- Keep rain and grit off the greased end of a lead screw under an open robot chassis.
- Datum: ground under the rear axle, x forward, z up, in mm. The screw's axis is at y = 0, z = 205.
- The nut's flange ends at x = 176. Four M4 screw heads on it leave a free circle of 27 mm round the axis.
- The 14 mm screw turns and slides back and forth by 180. It carries a 20 mm collar, and with the slide shut its last screw head ends at x = 365.
- A bracket from x = 300 to 340 has a 25 mm bore on the same axis to hold this part.
- Motor covers of radius 43 about x = 400, z = 150 lie ahead.
- No load but its own weight and shaking.
- Yearly need: 50.

Nothing loads this piece, so the choice turns on shape: a long thin tube with one closed end. At 50 a year it is sintered from PA12 in one piece, which needs neither a tool nor a separate plug, and grease doesn't harm it.

The collar sets the bore. With 0.8 mm all round it becomes 21.6 mm. The bracket's bore sets the outside at 24.8 mm, which leaves 0.1 mm for adhesive and a wall of 1.6 mm. That outside also passes between the nut's screw heads. Sintering holds it only to about 0.3 mm either way, so it can reach 25.1 mm and jam in the bracket's bore; a sleeve that does is rubbed down until it slides through.

The open end starts 0.3 mm from the nut's flange, close enough to keep splash out. It is chamfered inside, so that the collar finds its way in. The closed end has a 2 mm floor at x = 367, 2 mm beyond the last screw head. The sleeve ends at x = 369, clear of the motor covers.

The model, in build123d:

```python
"""Screw sleeve. It keeps rain and grit off the greased screw ahead of the nut.

The origin is on the screw's axis above the rear axle; z runs forward along the screw, and is the brief's x.
"""

from build123d import *

STROKE = 180
BOND = 0.1
NUT_FACE = 168
NUT_FLANGE = 8
LEAD_END, COLLAR_D, COLLAR_T, SLEEVE_D = NUT_FACE + NUT_FLANGE + STROKE, 20, 3, 25  # a collar on the screw's end meets the nut at full stroke


def outline(*corners):
    """A flat shape through corners (u, v), or (u, v, radius)."""
    points = [c[:2] for c in corners]
    clockwise = sum(a[0] * b[1] - a[1] * b[0] for a, b in zip(points, points[1:] + points[:1])) < 0
    with BuildSketch() as shape:
        Polygon(*(points[::-1] if clockwise else points), align=None)
        for u, v, radius in (c for c in corners if len(c) > 2):
            fillet(shape.vertices().sort_by_distance((u, v, 0))[0], radius)
    return shape.sketch


def lathe(profile, mode=Mode.ADD):
    """Revolves an outline of (radius, z) about z."""
    revolve(Plane.XZ * outline(*profile), Axis.Z, mode=mode)


start, end, outer, inner = NUT_FACE + NUT_FLANGE + 0.3, LEAD_END + COLLAR_T + 8, SLEEVE_D / 2 - BOND, COLLAR_D / 2 + 0.8
with BuildPart() as sleeve:
    lathe([(inner + 0.5, start), (outer - 0.3, start), (outer, start + 1), (outer, end + 2), (0, end + 2), (0, end), (inner, end), (inner, start + 1)])

result = sleeve.part
```
